Two round legs, 30 mm in diameter, are to be joined into the end frame of a small indoor table. They lean 4 degrees toward each other going up, and their axes are 309.4 mm apart at this rail's mid-height, the datum. At each end two glued dowels, 8 x 40 mm and square to the leg, sit 11 mm below and 15 mm above the datum along the leg, with 23 mm of their length in the rail. Each joint sees 23 Nm when the table is shoved. A tray's surface lies 10 mm above the datum, and the rail should stand at least 10 mm above that surface to keep things from sliding off; the tray's end passes 16 mm from the plane of the leg axes. 1,000 a year.

Height does two jobs here: it spreads the dowels and guards the tray. At 48 mm the rail stands 14 mm above the tray's surface. It is 20 mm thick, which leaves 6 mm of wood on each side of a dowel hole and 6 mm of air to the tray.

I rout it from planed teak board and oil it. The long edges have a 6 mm radius. Both ends are hollowed to a 15 mm radius along the leaning leg, so the shoulders seat on the round and share the load with the dowels.

The dowels are 26 mm apart, so 23 Nm puts 880 N on each, about 1.5 MPa over the 23 mm glued in the rail. The holes follow the leg's 4 degree lean and are 24.5 mm deep, leaving 1.5 mm for glue.

CAD program (OpenSCAD, mm):

```openscad
// Short rail.

$fn = 96;

FOOT_SPAN = 362;
SPLAY = 4;  // the legs of each end frame lean toward each other
LEG_D = 30;
RAIL_T = 20;
SHORT_H = 48;
SHORT_R = 6;
SHORT_MID_AT = 377;
DOWEL_D = 8;
DOWEL_L = 40;
DOWEL_IN_LEG = 17;
DOWELS_AT = [366, 392];
GLUE_ROOM = 1.5;
SHORT_SPAN = FOOT_SPAN - 2 * SHORT_MID_AT * sin(SPLAY);
RAIL_DOWEL_DEPTH = DOWEL_L - DOWEL_IN_LEG + GLUE_ROOM;

// Where a leg crosses the short rail's middle: z up the leg.
module leg_axis(end) {
    translate([end * SHORT_SPAN / 2, 0, 0])
        rotate([0, -end * SPLAY, 0])
            children();
}

// The dowel holes in one end of the short rail, drilled from the leg's axis.
module dowel_holes(end) {
    leg_axis(end)
        for (z = DOWELS_AT)
            translate([0, 0, z - SHORT_MID_AT])
                rotate([0, -end * 90, 0])
                    cylinder(d = DOWEL_D, h = LEG_D / 2 + RAIL_DOWEL_DEPTH);
}

difference() {
    rotate([90, 0, 90])
        linear_extrude(height = SHORT_SPAN, center = true)
            offset(r = SHORT_R)
                square([RAIL_T - 2 * SHORT_R, SHORT_H - 2 * SHORT_R], center = true);

    for (end = [-1, 1]) {
        // ends hollowed to the legs
        leg_axis(end)
            cylinder(d = LEG_D, h = 2 * SHORT_H, center = true);
        dowel_holes(end);
    }
}
```
